If its limit switch fails, the lift of our printer runs up against a fixed bar. Design the buffer between them. The motor can stall there with 1350 N; about 8 kg arrives at 25 mm/s.

Distances are from the axis of the lift's ball screw, which is 16 mm thick, has a lead of 5 mm and runs up past the buffer. The bar's underside is 100 mm wide and reaches from 22.5 to 7.5 mm in front of the axis; a bearing's nose fills its middle, flush. The carriage comes up with two flat shoulders, 25 to 66 mm to each side and 23 to 3 mm in front. It should stop 4 mm below the bar. There is grease about. One per machine, 300 a year.

The blow is small. What rises brings 0.5 x 8 kg x (0.025 m/s)² = 0.0025 J. The screw and a usual rotor for such a motor, about 0.00003 kg m² each, spin at 25 / 5 = 5 turns a second, or 31 rad/s, and bring more: 0.5 x 0.00006 kg m² x (31 rad/s)² = 0.03 J. That is still little. What counts is the steady push of a stalled motor, so I size the buffer for pressure.

It is a plain strip, 100 x 12.5 mm, stuck under the bar. The carriage meets it with 25 mm of each shoulder, 2 x 25 x 12.5 = 625 mm². At 1350 N that gives 2.2 MPa, which polyurethane bears, and grease doesn't harm it.

The strip starts at the bar's front edge and ends 10 mm in front of the axis. The screw's surface is at 8, so 2 mm stays free. The strip can therefore run straight past the screw in one piece, with no cut-out and no second pad to place.

It is die-cut from 4 mm sheet, the gap that the carriage should keep.

The model, in OpenSCAD:

```openscad
// Top buffer. The carriage meets 625 mm2 of it: 2.2 MPa at the motor's stall.

$fn = 96;

BED_Y = 25;
BUFFER_T = 4;
BK_SHOULDER = 32.5;
STOP_W = 100;
STOP_T = 15;
TOP_BUFFER_D = 12.5;
STOP_FACE = BED_Y - BK_SHOULDER - STOP_T;

// A flat rectangle with round corners: width along x, and from z0 to z1 along y.
module panel(width, z0, z1, r) {
    translate([0, (z0 + z1) / 2])
        offset(r = r)
            square([width - 2 * r, z1 - z0 - 2 * r], center = true);
}

linear_extrude(height = BUFFER_T)
    panel(STOP_W, STOP_FACE, STOP_FACE + TOP_BUFFER_D, 2);
```
